At the very end of a sea-fishing rod, this frame carries the last roller, over which the line leaves anywhere from straight ahead to straight down. Measure from the blank's axis, directly under the roller. The blank ends 22 mm behind that point, 5.2 mm across, and is 5.5 mm across 28 mm further back. The roller's axis is 8 mm up; the roller is 12.75 mm in diameter and 11 mm wide, with 0.4 mm of end play. Side caps have 12.96 mm spigots, 1.8 mm long, and 15 mm flanges. The line pulls with 74 N in use and 222 N when it breaks. There is salt spray all day, and slack line must not escape. We need 300 a year.

The load hangs 22 mm beyond the blank's end, and from there back a tube must carry it. A tube 8 mm across with a 5.6 mm bore has a modulus of 38 mm³; 222 × 22 / 38 gives 128 MPa at the blank's end. 6061-T6 yields at 240 and resists salt well under anodising. The bore is 28 mm deep and bonded over the blank. Along it the moment grows while the blank takes over, so the joint needs a load test.

Tube and head are milled in one piece. The head is 15 mm wide, for the roller, its play and both spigots, with a 13 mm bore across it. A 10 mm channel carries the line over the roller. In front, the channel is cut away downwards so that line can leave vertically without touching metal. A bridge about 2 mm thick closes the top just ahead of the roller's axis and keeps slack line in the frame.

CAD program (CadQuery, mm):

```python
"""Tip frame."""

import cadquery as cq

BLANK_END = 1476
FRAME_W, CHANNEL_W = 15, 10
SMALL_BORE = 13
PAST = 80  # beyond both ends of the frame
TIP_AT, TUBE_D, TUBE_END, TUBE_ROOT = 1498, 8, -50, -14
TUBE_BORE = 5.6  # tip-top size 14
TIP = dict(
    rollers=[(0, 8)], bore=SMALL_BORE, channel=(10, 13.5), bridge=4,
    side=[(TUBE_ROOT, -4.5), (TUBE_ROOT, 8, 4), (-5.5, 17.5, 16), (12.5, 22.5, 5), (7.3, -1.2, 9)],
    front=[(0, -5), (FRAME_W / 2, -5, 5), (FRAME_W / 2, 21.8, 5.5), (0, 21.8)])


def outline(corners):
    """A face through the corners, each rounded to its own radius."""
    sketch = cq.Sketch().polygon([c[:2] for c in corners + corners[:1]])
    for x, y, radius in (c for c in corners if len(c) == 3):
        sketch = sketch.vertices(cq.NearestToPointSelector((x, y, 0))).fillet(radius).reset()
    return sketch


def frame_body(g):
    """The side outline, trimmed to the front outline, with the rollers' bores and the line's channel."""
    half = [c for c in g["front"] if c[0]]
    front = outline(half + [(-y, *rest) for y, *rest in half[::-1]])
    low, high = g["channel"]

    side_body = cq.Workplane("XZ").placeSketch(outline(g["side"])).extrude(FRAME_W, both=True)
    front_body = cq.Workplane("YZ").placeSketch(front).extrude(PAST, both=True)
    bores = cq.Workplane("XZ").pushPoints(g["rollers"]).circle(g["bore"] / 2).extrude(FRAME_W, both=True)
    channel = (
        cq.Workplane("YZ")
        .center(0, (low + high) / 2)
        .slot2D(high - low + CHANNEL_W, CHANNEL_W, 90)
        .extrude(PAST, both=True)
    )
    # open on top, as far as the bridge
    top = (
        cq.Workplane("XY")
        .workplane(offset=high)
        .center(-PAST / 2, 0)
        .slot2D(2 * (g["bridge"] + PAST / 2) , CHANNEL_W)
        .extrude(PAST)
    )
    return side_body.intersect(front_body).cut(bores).cut(channel).cut(top)


head = frame_body(TIP)

# the line leaves downward, in front of the roller
line_exit = (
    cq.Workplane("XY")
    .workplane(offset=TIP["channel"][0] - 20)
    .box(20, CHANNEL_W, 20, centered=(False, True, False))
)
tube = cq.Workplane("YZ").workplane(offset=TUBE_END).circle(TUBE_D / 2).extrude(TUBE_ROOT - TUBE_END)
tube_bore = (
    cq.Workplane("YZ")
    .workplane(offset=TUBE_END)
    .circle(TUBE_BORE / 2)
    .extrude(BLANK_END - TIP_AT - TUBE_END)
)

result = head.cut(line_exit).union(tube).cut(tube_bore)
```
